This is the main seal of a transformer that must never breathe damp air: it closes the joint between tank rim and bolted cover.

All sizes are from the tank's centre. The rim is a flat steel frame with an opening of 264 x 694 mm. Steel stop bars lie on it, with their inner edges 153 mm out at the sides and 368 mm out at the ends. They hold the cover exactly 4 mm above the rim, and the bolts pass through them. The seal therefore has a strip of rim 21 mm wide to lie on. It must be squeezed by about 20%, and neither touch the bars nor bulge past the rim's inner edge.

Mineral oil wets it from inside, at up to 100 °C; outside there is weather down to -25 °C. Pressure swings between 39 kPa of suction and 30 kPa above the air's. 400 a year, one for each unit.

With 4 mm between rim and cover, a squeeze of 20% asks for 5 mm sheet. Nitrile rubber stands up to mineral oil.

Rubber keeps its volume, so the width has to allow for its spread: 12 mm becomes 12 x 5 / 4 = 15. The frame is 276 x 706 mm inside and 300 x 730 outside. Squeezed, it stays 1.5 mm from the stop bars and 4.5 mm from the rim's inner edge. A free width of 17 would spread to over 21, more than the whole strip.

It is cut in one piece on a steel-rule die, since every joint in the frame would be a possible leak. It lies wholly inside the bolts, so it has no holes either.

The corners are R12 outside and R2 inside. This keeps the band between 12 and 13 mm wide round the bend, so that it seals there as it does along the sides.

The part in CadQuery (millimetres):

```python
"""Cover gasket."""

import cadquery as cq

GASKET_T, GASKET_W, GASKET_SETBACK = 5, 12, 6  # flat rubber; squeezed, it spreads to 15 and stays 1.5 short of the stop bars
RIM_W = 360
RIM_L = 790
RIM_BAR = 48

w, length = (outside - 2 * (RIM_BAR - GASKET_SETBACK) for outside in (RIM_W, RIM_L))
opening = cq.Workplane("XY").rect(w, length).extrude(GASKET_T).edges("|Z").fillet(2)
gasket = (
    cq.Workplane("XY")
    .rect(w + 2 * GASKET_W, length + 2 * GASKET_W)
    .extrude(GASKET_T)
    .edges("|Z")
    .fillet(GASKET_W)
    .cut(opening)
)

result = gasket
```
